Shaft for a robot servo motor, 8,000 a year. Stations from the flange face, plus toward the arm.

- Arm's hub: DIN 5480 N17 x 0.8 x 30 x 20 x 9H; shaft end at +30.
- Lip seal for a 20 mm shaft, −3 to −10.
- Bearings: 25 bore, −14 to −29; 20 bore, −204 to −218.
- Rotor stack, bore 30, −41 to −151, each sheet with a tongue 5.9 wide reaching in to radius 13; a 4 mm ring at each end. Both go on from the front, up to a stop.
- Brake hub, bore 20, −169 to −204, key 6 x 6 x 22.
- Two 1.5 mm spacers, then the resolver rotor, bore 17, −221 to −239, tab washer and M15 x 1 nut, which clamp everything back to the brake hub.
- Behind the nut, a spanner must turn the shaft; room to −253.
- Loads: 30 N m; 690 N across at +20; brake 15 N m; 3,000 rpm.

Torque and side load meet just behind the spline. A neck of 14.6 mm there lets the hob run out before the seal's track. At 30 N m it sees 49 MPa in torsion, and 690 N × 22 mm adds 50 MPa in bending: 99 MPa combined. With R1 corners, 42CrMo4 has ample reserve, and it can be hardened at spline and seal track.

The shaft is turned from bar, milled, hobbed and hardened, then ground on its seats. Reliefs at the shoulders let the wheel run out. Diameters fall from the middle to both ends, so every part slides on from its own side.

A 35 mm collar stops the rotor's rear ring at −155. The 30.03 mm seat grips the stack, and a 6 mm slot along it takes the tongues. A shoulder at −169 takes the nut's clamping force through hub, bearing, spacers and resolver. The tail is a hexagon, 12 mm across flats, small enough for the nut to pass over.

CAD program (CadQuery, mm):

```python
"""Shaft."""

import math
import cadquery as cq

LEAD = 0.5  # lead-in chamfers
FRONT_BEARING = (25, 52, 15)
FRONT_BEARING_AT = -29
REAR_BEARING = (20, 47, 14)
REAR_BEARING_AT = -218
FIT = 0.01  # interference of the k5 journals; the outer rings slide in H6 bores
SEAL = (20, 35, 7)
STACK_AT = -151
CORE_BORE = 30
CORE_SEAT_D = CORE_BORE + 0.03
TONGUE_SLOT_W = 6
TONGUE_SLOT_FLOOR = 12.8
BALANCE_T = 4
BRAKE_BODY_L = 25
BRAKE_GAP = 0.3
BRAKE_SPIGOT = 2
BRAKE_AT = REAR_BEARING_AT + REAR_BEARING[2] + BRAKE_SPIGOT
ARMATURE_T = 4.2
LEAF_T = 0.5
HUB_FLANGE_T = 3
HUB_D = 28
ARMATURE_AT = BRAKE_AT + BRAKE_BODY_L + BRAKE_GAP
HUB_AT = ARMATURE_AT + ARMATURE_T + LEAF_T + HUB_FLANGE_T
SPACER_T = 1.5
KEY_L = 22
KEY_AT = -185
KEYWAY_W = 5.98
KEYWAY_DEPTH = 3.5
RESOLVER_AT = REAR_BEARING_AT - 2 * SPACER_T
RESOLVER_BORE = 17
RESOLVER_L = 18
TIP_AT, SPLINE_AT, SPLINE_D, SPLINE_FORM_D, SPLINE_ROOT_D = 30, 7.5, 16.84, 15.36, 15.16
MODULE, TEETH, PRESSURE, SHIFT, BACKLASH = 0.8, 20, 30, 0.075, 0.02
NECK_D, NECK_AT, NECK_R = 14.6, -2, 1  # lets the tool run out short of the ground track, which passes the whole width of the DIN 3760 seal
STOP_AT, STOP_D, STOP_L = STACK_AT - BALANCE_T, 35, 5
TAB_AT = RESOLVER_AT - RESOLVER_L
TAB_SLOT_W = 4.2
TAB_SLOT_FLOOR = 5.7
NUT_THREAD = 15
THREAD_END_AT, TAIL_AT, TAIL_D, TAIL_AF, TAIL_FLATS = -246.5, -251.5, 13.5, 12, 4.5  # hexagon for turning the axis by hand
RELIEF_W, RELIEF_DEPTH = 2, 0.3
CENTRE_D = 4  # centre holes


def polar(radius, angle):
    return radius * math.cos(math.radians(angle)), radius * math.sin(math.radians(angle))


FRONT_SEAT_AT = FRONT_BEARING_AT + FRONT_BEARING[2] + 1
REAR_SEAT_END, RESOLVER_SEAT_END = RESOLVER_AT + 0.5, TAB_AT + 2.5
STEPS = [(SPLINE_D, TIP_AT, NECK_AT), (SEAL[0], NECK_AT, FRONT_SEAT_AT), (FRONT_BEARING[0] + FIT, FRONT_SEAT_AT, FRONT_BEARING_AT), (CORE_SEAT_D, FRONT_BEARING_AT, STOP_AT),
         (STOP_D, STOP_AT, STOP_AT - STOP_L), (HUB_D, STOP_AT - STOP_L, HUB_AT), (REAR_BEARING[0] + FIT, HUB_AT, REAR_SEAT_END), (RESOLVER_BORE, REAR_SEAT_END, RESOLVER_SEAT_END),
         (NUT_THREAD, RESOLVER_SEAT_END, THREAD_END_AT), (TAIL_D, THREAD_END_AT, TAIL_AT)]
GROOVES = [(SEAL[0] - 2 * RELIEF_DEPTH, FRONT_SEAT_AT, FRONT_SEAT_AT + RELIEF_W), (FRONT_BEARING[0] - 2 * RELIEF_DEPTH, FRONT_BEARING_AT, FRONT_BEARING_AT + RELIEF_W),
           (CORE_BORE - 2 * RELIEF_DEPTH, STOP_AT, STOP_AT + 1.3), (REAR_BEARING[0] - 2 * RELIEF_DEPTH, HUB_AT - RELIEF_W, HUB_AT),
           (RESOLVER_BORE - 2 * RELIEF_DEPTH, REAR_SEAT_END - RELIEF_W, REAR_SEAT_END), (TAIL_D, RESOLVER_SEAT_END - RELIEF_W, RESOLVER_SEAT_END)]
CHAMFERS = {TIP_AT: 0.8, NECK_AT: 0.8, THREAD_END_AT: (NUT_THREAD - TAIL_D) / 2, REAR_SEAT_END: 0.3}
KEYWAYS = {"the tongues of the sheets": (TONGUE_SLOT_W, TONGUE_SLOT_FLOOR, STACK_AT - 0.5, FRONT_BEARING_AT + 0.5),
           "the key of the brake": (KEYWAY_W, REAR_BEARING[0] / 2 - KEYWAY_DEPTH, KEY_AT - (KEY_L - KEYWAY_W) / 2, KEY_AT + (KEY_L - KEYWAY_W) / 2),
           "the tab washer": (TAB_SLOT_W, TAB_SLOT_FLOOR, TAIL_AT - 0.5, TAB_AT + 0.5)}


def shaft_contour():
    """The turned contour from the tip to the tail, with a lead-in on every step that faces an end."""
    points = []
    for k, (d, start, end) in enumerate(STEPS):
        r = d / 2
        first = CHAMFERS.get(start, LEAD) if k == 0 or STEPS[k - 1][0] < d else 0
        last = CHAMFERS.get(end, LEAD) if k == len(STEPS) - 1 or STEPS[k + 1][0] < d and k > 0 else 0
        points += [(r - first, start), (r, start - first)] if first else [(r, start)]
        points += [(r, end + last), (r - last, end)] if last else [(r, end)]
    return list(dict.fromkeys(points))


def spline_flank(d, side):
    """The point at the diameter d on an involute flank of the gap that lies on X."""
    angle = math.radians(PRESSURE)
    roll = math.acos(MODULE * TEETH * math.cos(angle) / d)
    half = (math.pi / 2 - 2 * SHIFT * math.tan(angle) + BACKLASH / MODULE) / TEETH + math.tan(roll) - roll - math.tan(angle) + angle
    return polar(d / 2, side * math.degrees(half))


SPLINE_FLOOR, SPLINE_OVER_D = (SPLINE_ROOT_D / 2, 0.3 * MODULE), SPLINE_D + 0.4


def spline_gap():
    x, y = SPLINE_FLOOR
    middle_d = MODULE * TEETH + 0.2
    return (
        cq.Workplane("XY", origin=(0, 0, SPLINE_AT - NECK_R))
        .moveTo(x, y)
        .radiusArc(spline_flank(SPLINE_FORM_D, 1), 0.3 * MODULE)
        .threePointArc(spline_flank(middle_d, 1), spline_flank(SPLINE_OVER_D, 1))
        .lineTo(*spline_flank(SPLINE_OVER_D, -1))
        .threePointArc(spline_flank(middle_d, -1), spline_flank(SPLINE_FORM_D, -1))
        .radiusArc((x, -y), 0.3 * MODULE)
        .close()
        .extrude(TIP_AT)
    )


cone = CENTRE_D / 2 / math.tan(math.radians(30))
shaft = (
    cq.Workplane("XZ")
    .polyline([(0, TIP_AT - cone), (CENTRE_D / 2, TIP_AT), *shaft_contour(), (CENTRE_D / 2, TAIL_AT), (0, TAIL_AT + cone)])
    .close()
    .revolve(360, (0, 0, 0), (0, 1, 0))
)

for d, z0, z1 in GROOVES:
    shaft = shaft.cut(cq.Workplane("XY", origin=(0, 0, z0)).circle((STOP_D + 1) / 2).circle(d / 2).extrude(z1 - z0))

neck = (
    cq.Workplane("XZ")
    .moveTo(STOP_D / 2, NECK_AT)
    .lineTo(NECK_D / 2 + NECK_R, NECK_AT)
    .tangentArcPoint((NECK_D / 2, NECK_AT + NECK_R), relative=False)
    .lineTo(NECK_D / 2, SPLINE_AT - NECK_R)
    .tangentArcPoint((NECK_D / 2 + NECK_R, SPLINE_AT), relative=False)
    .lineTo(STOP_D / 2, SPLINE_AT)
    .close()
    .revolve(360, (0, 0, 0), (0, 1, 0))
)
shaft = shaft.cut(neck)

gap = spline_gap()
for k in range(TEETH):
    shaft = shaft.cut(gap.rotate((0, 0, 0), (0, 0, 1), k * 360 / TEETH))

for width, floor, start, end in KEYWAYS.values():
    keyway = (
        cq.Workplane("ZX", origin=(0, floor, (start + end) / 2))
        .slot2D(end - start + width, width)
        .extrude(STOP_D / 2)
    )
    shaft = shaft.cut(keyway)

flats = (
    cq.Workplane("XY", origin=(0, 0, TAIL_AT))
    .circle(NUT_THREAD / 2)
    .polygon(6, TAIL_AF / math.cos(math.radians(30)))
    .extrude(TAIL_FLATS)
)
shaft = shaft.cut(flats)

result = shaft
```
